This is the magnetic core of an induction rotor that turns at up to 18,000 rpm and passes 2.1 N m to its shaft. The shaft seat is 29.04 mm in diameter. The stator around it has a 50 mm bore and is 100 mm long. Twenty copper bars, 3.5 mm in diameter, run through the core on a 44.6 mm circle and are brazed to copper rings at both ends. 2,000 a year.

An alternating field would drive eddy currents through solid steel, so the core is a stack of 0.35 mm electrical sheets, stamped and interlocked to 100 mm to match the stator.

The outside is 49.3 mm, a gap of 0.35 mm all round. A wider gap would need more magnetising current; a narrower one leaves less for run-out and bending. The stack is ground to size after brazing, when its sheets no longer shift.

The bar holes are 3.55 mm: 0.05 mm wider than the bars, so that these slide through the whole stack. They are closed toward the gap by a web of 0.575 mm, which holds the bars against centrifugal force and is still more than one and a half sheets thick, so it punches cleanly.

The bore is 29.00 mm. Shrunk on with 0.04 mm of interference, it carries the torque without a key, which would upset the balance.

The model, in OpenSCAD:

```openscad
// Rotor core.

$fn = 192;

STATOR_BORE = 50;
STACK_L = 100;
AIR_GAP = 0.35;
ROTOR_D = STATOR_BORE - 2 * AIR_GAP;
ROTOR_BORE = 29;
BARS = 20;
BAR_HOLE = 3.55;
BAR_CIRCLE = 44.6;
stock = 0;

linear_extrude(height = STACK_L)
    difference() {
        circle(d = ROTOR_D + stock);
        circle(d = ROTOR_BORE - stock);
        for (i = [0 : BARS - 1])
            rotate(i * 360 / BARS)
                translate([BAR_CIRCLE / 2, 0])
                    circle(d = BAR_HOLE, $fn = 96);
    }
```
